- Outer shell of the right lower leg of an exoskeleton; 200 a year.
- Datum: axis and lower end of the shank tube, which is 252 mm long and carries the weight. It is 19 mm across for the lowest 32 mm, and 17 mm from 36 mm up. It enters from below.
- A lock lever behind the tube turns on a 3 mm cross pin, 28 mm behind the axis and 34 up, and swings 12.5°. It is 10 mm wide, and 13 at its tail, which ends at 88. It works a 5 mm lock pin at 15, and a 5 mm spring at 50 pushes it back.
- Keys reach screws in the tube's front at 24, 232 and 244.
- Two calf-cuff plates join it, 27.5 mm behind and 12.5 mm in front of the axis. Each has 6 mm pegs, 3 mm long, at 135 and 203, 3 mm inward.
- The cuff passes 13.5 mm inward of the axis.
- Cuff pull and knocks only; rain and mud.

Since the tube takes the weight, this can be a thin skin. It also has a lever channel, undercuts and one hand only, and 200 a year won't pay for such a mould. So it is sintered in PA12 and dyed.

The strut is hollow with 1.2 mm walls. Two inner bulkheads and the closed ends grip the tube, with 0.2 mm all round for glue, and the powder leaves through the tube's bore. The lower end is 22.4 mm wide and 45.5 deep, to take the lever behind the tube. The channel has 0.3 mm of play beside the lever, a wider room under its tail and a scoop for the thumb. The hole for its pin is drawn at 2.93 and reamed, so that the pin holds by its press fit. The roots of the cuff plates grow out of the strut and end in flat seams with 6.4 mm peg holes. Leaving the plates off keeps the part slim in the powder bed.

The model, in FreeCAD:

```python
"""Right shank housing, drawn in its place on the wearer: the brief's datum lies at (194, 0, 180), with x outward, y forward and z up.

The lock's and the tube's own sizes start from that datum with z down, so heights above it are negative there.
"""

import FreeCAD as App
import Part
from FreeCAD import Vector
from math import cos, pi, radians, sin, tan

CLEAR = {3: 3.4, 4: 4.5, 5: 5.5, 6: 6.6}
BOND = 0.2  # glue gap
LEG_X = 194
KNEE_Z = 470
ANKLE_Z = 91
ANKLE_SLEEVE = (18, 28, 5)
ROD_D = 14
ROD_SOCKET = 19
SHANK_ROD_STEP = 3  # it stands so many holes out from its shortest setting
STEP = 15
FIRST_HOLE = 35
TUBE_COLLAR = (19, 32)
SHANK_TUBE_D = 17
SPOT_FACE_D = 6.2  # for a spigot screw's head
LOCK_L, LOCK_REAR, LOCK_BEVEL = 62, -31, 5
LOCK_PIN_D = 5
LOCK_PIN_AT = -15
GUIDE_AT = -24
PIVOT_Y, PIVOT_Z, PIVOT_HOLE, LEVER_SWING = -28, -34, 2.93, 12.5
LEVER_W, LEVER_TAIL_W, LEVER_PLAY, LEVER_FLOOR = 10, 13, 0.3, -23
LEVER_NOSE = -7 + 1  # the closed end of its channel
LOCK_STEP, LOCK_BOSS = PIVOT_Z + 4, 8.6
LOCK_LOW = PIVOT_Y + (LEVER_FLOOR - PIVOT_Y + (LOCK_L + PIVOT_Z) * sin(radians(LEVER_SWING))) / cos(radians(LEVER_SWING))
TAIL_ROOM, SCOOP = (-11, -90), (-46, -75, 24)  # floor and end of the room under the tail; a scoop for the thumb
LEVER_SPRING_AT, LEVER_SEAT, LEVER_SEAT_D = -50, -11, 6
ANKLE_SLEEVE_Z = ANKLE_Z + 15
SHANK_ROD_Z = ANKLE_SLEEVE_Z + ANKLE_SLEEVE[1] - ROD_SOCKET
SHANK_END = SHANK_ROD_Z + FIRST_HOLE + SHANK_ROD_STEP * STEP + LOCK_PIN_AT
KNEE_R = 20
TONGUE_SCREWS = (8, 20)
NECK_END = -38
SHANK_ROWS = [(SHANK_END, 11.2, 11.2, -33.5, 12, 4), (240, 11.2, 11.2, -33.5, 12, 4), (270, 11.2, 12, -26, 12, 5), (305, 13, 13.5, -27, 12, 6),
              (345, 13, 14, -27, 12, 6), (385, 13, 12, -27, 12, 6), (410, 11.5, 11, -27, 11, 5), (KNEE_Z + NECK_END, 10.3, 10.3, -26.5, 10.4, 4)]
# an oval at the upper level, drawn in toward a point at the lower; the radius of its bends
SHANK_CUFF = dict(centre=(114, -18), radii=(66.5, 63), levels=(392, 295), taper=0.9, toward=(180.5, -70), gap=85, fold=45)
CUFF_FOLDS = 12
# the y where it leaves the strut; its outer face at the cuff's upper level
SHANK_WINGS = [dict(seam=-27.5, plan=[(106, -84), (140, -81), (174, -69), (197, -46), (205, -18)],
                    edge=[(212, 412), (180, 402, 60), (112, 392, 10), (112, 309, 10), (172, 294, 20), (190, 272), (212, 268)]),
               dict(seam=12.5, plan=[(116, 51), (150, 47), (178, 34), (196, 19), (204, 2)],
                    edge=[(212, 408), (180, 400, 40), (132, 393, 10), (132, 303, 10), (172, 296, 20), (190, 284), (212, 280)])]
WALL = 1.2
SKIN = 1.3
WING_ROOT = (188, -7)
PEG = (6, 3)  # locates a cuff plate on its strut
# the bulkheads between its hollows are bonded to the tube
SHANK = dict(rows=SHANK_ROWS, cuff=SHANK_CUFF, wings=SHANK_WINGS,
             hollows=[(SHANK_END + 4, 298), (300, 393), (395, 429)], pegs=[(191, 315), (191, 383)])


def outline(corners, at):
    """A face from corners (u, v) or (u, v, fillet); at(u, v) gives their points in space."""
    points = [at(*c[:2]) for c in corners]
    bends = []
    for i, corner in enumerate(corners):
        p = points[i]
        if len(corner) == 2:
            bends.append((p, p, None))
            continue
        r = corner[2]
        a = (points[i - 1] - p).normalize()
        b = (points[(i + 1) % len(points)] - p).normalize()
        half = a.getAngle(b) / 2
        start, end = p + a * (r / tan(half)), p + b * (r / tan(half))
        middle = p + (a + b).normalize() * (r / sin(half) - r)
        bends.append((start, end, Part.Arc(start, middle, end).toShape()))
    edges = []
    for i, (start, end, arc) in enumerate(bends):
        edges.append(Part.LineSegment(bends[i - 1][1], start).toShape())
        if arc:
            edges.append(arc)
    return Part.Face(Part.Wire(edges))


def turned(profile):
    """A turned piece, from diameters and heights."""
    half = outline([(d / 2, z) for d, z in profile], lambda x, z: Vector(x, 0, z))
    return half.revolve(Vector(0, 0, 0), Vector(0, 0, 1), 360)


def blend(rows, count=22):
    """Rows at even steps, on curves that pass through the given ones without overshoot."""
    steps = [b[0] - a[0] for a, b in zip(rows, rows[1:])]
    rates = [[(v - u) / h for u, v in zip(a, b)] for a, b, h in zip(rows, rows[1:], steps)]
    slopes = [rates[0], *([2 * p * q / (p + q) if p * q > 0 else 0 for p, q in zip(a, b)] for a, b in zip(rates, rates[1:])), rates[-1]]
    for i in range(count):
        z = rows[0][0] + sum(steps) * i / (count - 1)
        k = min(sum(r[0] <= z for r in rows), len(steps)) - 1
        t, h = (z - rows[k][0]) / steps[k], steps[k]
        yield [(1 + 2 * t) * (1 - t) ** 2 * a + t * (1 - t) ** 2 * h * p + t * t * (3 - 2 * t) * b + t * t * (t - 1) * h * q
               for a, b, p, q in zip(rows[k], rows[k + 1], slopes[k], slopes[k + 1])]


def collar(waist):
    """A tube's outside at its lock."""
    d, length = TUBE_COLLAR
    return [(d, 0), (d, -length), (waist, -length - 2 * (d - waist))]


SHANK_TUBE_L = KNEE_Z + NECK_END - SHANK_END
SHANK_TUBE = [*collar(SHANK_TUBE_D), (SHANK_TUBE_D, -SHANK_TUBE_L)]
SHANK_SEATS = [z - SHANK_TUBE_L for z in TONGUE_SCREWS]
SHANK_LOCK = App.Placement(Vector(LEG_X, 0, SHANK_END), App.Rotation(Vector(0, 1, 0), 180))


def tapered(cuff, point, z):
    """Where a point of the cuff's upper level lies at another height."""
    upper, lower = cuff["levels"]
    toward = Vector(*cuff["toward"])
    return toward + (Vector(*point) - toward) * (1 + (cuff["taper"] - 1) * (upper - z) / (upper - lower)) + Vector(0, 0, z)


def cuff_span(cuff):
    """Two heights, well below and above the cuff and its plates."""
    return cuff["levels"][1] - 45, cuff["levels"][0] + 30


def wing_plan(cuff, points, z):
    """A wing's plan, tapered to a height."""
    curve = Part.BSplineCurve()
    curve.interpolate([tapered(cuff, p, z) for p in points])
    corners = [points[-1], WING_ROOT, (WING_ROOT[0], 4 * WING_ROOT[1] - 3 * points[-1][1]), cuff["centre"], points[0]]
    sides = Part.makePolygon([tapered(cuff, p, z) for p in corners])
    return Part.Wire([curve.toShape(), *sides.Edges])


def cuff_room(cuff):
    """All that lies inside the cuff's facing, which is bent at each rung but the one where it opens."""
    rungs = [cuff_rung(cuff, k, cuff_span(cuff)) for k in range(CUFF_FOLDS)]
    room = Part.makeLoft([Part.makePolygon([*corners, corners[0]]) for corners in zip(*rungs)], True, True)
    opening = Part.Vertex(rungs[0][0])
    bends = [e for e in room.Edges if e.BoundBox.ZLength > 1 and e.distToShape(opening)[0] > 1]
    return room.makeFillet(cuff["fold"], bends)


def wing_solid(cuff, spec, start, end):
    """What fills the space between a wing's outer face and the cuff, from one y to another."""
    cone = Part.makeLoft([wing_plan(cuff, spec["plan"], z) for z in cuff_span(cuff)], True, True)
    slab = outline(spec["edge"], lambda x, z: Vector(x, start, z)).extrude(Vector(0, end - start, 0))
    return cone.common(slab).cut(cuff_room(cuff))


def across(corners, half):
    """A profile of y and z, extruded so far to each side."""
    return outline(corners, lambda y, z: Vector(-half, y, z)).extrude(Vector(2 * half, 0, 0))


def lever_room(wall=0):
    """What a housing leaves free for the lever; or that with a wall round it."""
    behind, high, low = LOCK_REAR - 10, LEVER_FLOOR + wall, LOCK_LOW + wall
    channel = [(behind, LEVER_NOSE + wall), (high, LEVER_NOSE + wall), (high, LOCK_STEP + wall), (low, LOCK_STEP + wall), (low, -LOCK_L - 1), (behind, -LOCK_L - 1)]
    floor, top, bottom = TAIL_ROOM[0] + 0.8 * wall, wall - LOCK_L, TAIL_ROOM[1] - wall
    tail = [(behind, bottom), (floor, bottom), (floor, top), (behind, top)]
    bevel = LOCK_BEVEL + 1.5 * wall
    room = across(channel, LEVER_W / 2 + LEVER_PLAY + wall)
    parts = [across(tail, LEVER_TAIL_W / 2 + LEVER_PLAY + wall),
             across([(LOCK_REAR + bevel + 1, 1), (LOCK_REAR - 5, 1), (LOCK_REAR - 5, -bevel - 5)], ROD_D)]
    for y, z, r in ((SCOOP[0], SCOOP[1], SCOOP[2] + wall), (PIVOT_Y, PIVOT_Z, (LOCK_BOSS if wall else PIVOT_HOLE) / 2)):
        parts.append(Part.makeCylinder(r, 2 * ROD_D, Vector(-ROD_D, y, z), Vector(1, 0, 0)))
    for z, y, d in ((LOCK_PIN_AT, 0, LOCK_PIN_D + 2 * LEVER_PLAY), (LEVER_SPRING_AT, LEVER_SEAT, LEVER_SEAT_D)):
        parts.append(Part.makeCylinder((LOCK_BOSS if wall else d) / 2, -LOCK_REAR, Vector(0, y + 3 * wall, z), Vector(0, -1, 0)))
    return room.fuse(parts).removeSplitter()


def housing(limb, lock, bore, seats):
    """A hollow strut round its tube, with the cored roots of its two wings and the channel of its lever."""
    def strut(wall):
        sections = []
        for z, inner, outer, y0, y1, r in blend(limb["rows"]):
            x0, x1 = LEG_X - inner + wall, LEG_X + outer - wall
            corners = [(x, y, r - wall) for x, y in ((x0, y0 + wall), (x1, y0 + wall), (x1, y1 - wall), (x0, y1 - wall))]
            sections.append(outline(corners, lambda x, y: Vector(x, y, z)).OuterWire)
        return Part.makeLoft(sections, True, False, False, 8)

    root = WING_ROOT[1]
    rear, front = [wing_solid(limb["cuff"], spec, root, spec["seam"]) for spec in limb["wings"]]
    shell = rear.fuse(front).removeSplitter()
    inboard = Part.makeBox(WING_ROOT[0] - 2 * SKIN, 100, 500, Vector(0, -50, 0))
    for spec, s in zip(limb["wings"], (-1, 1)):
        profile = outline(spec["edge"], lambda x, z: Vector(x, root, z)).makeOffset2D(-SKIN)
        core = profile.extrude(Vector(0, s * (abs(spec["seam"] - root) - SKIN), 0))
        shell = shell.cut(core.common(inboard))
    shell = shell.fuse(strut(0))

    inside = strut(WALL)
    lever_walls = lever_room(WALL).transformed(lock.toMatrix())
    for z0, z1 in limb["hollows"]:
        hollow = inside.common(Part.makeBox(2 * LEG_X, 100, z1 - z0, Vector(0, -50, z0)))
        shell = shell.cut(hollow.cut(lever_walls))

    for spec in limb["wings"]:
        for x, z in limb["pegs"]:
            shell = shell.cut(Part.makeCylinder(PEG[0] / 2 + BOND, PEG[1] + 1, Vector(x, spec["seam"], z), Vector(0, -spec["seam"], 0)))

    tools = [lever_room(), turned([(0, 0), *[(d + 2 * BOND, z) for d, z in bore], (0, bore[-1][1])])]
    for z, d in [(GUIDE_AT, CLEAR[3]), *[(z, SPOT_FACE_D) for z in seats]]:
        tools.append(Part.makeCylinder(d / 2, KNEE_R, Vector(0, 0, z), Vector(0, 1, 0)))
    for tool in tools:
        shell = shell.cut(tool.transformed(lock.toMatrix()))
    return shell.removeSplitter()


def make_right_shank_housing():
    """The tube goes in from the ankle."""
    return housing(SHANK, SHANK_LOCK, SHANK_TUBE, SHANK_SEATS)


def cuff_rung(cuff, k, heights):
    """A rung along the cuff's taper, k panels round a polygon that encloses its oval."""
    stretch, angle = 1 / cos(pi / CUFF_FOLDS), radians(cuff["gap"] + 360 * k / CUFF_FOLDS)
    corner = [c + r * stretch * f(angle) for c, r, f in zip(cuff["centre"], cuff["radii"], (cos, sin))]
    return tuple(tapered(cuff, corner, z) for z in heights)


result = make_right_shank_housing()
Part.show(result)
```
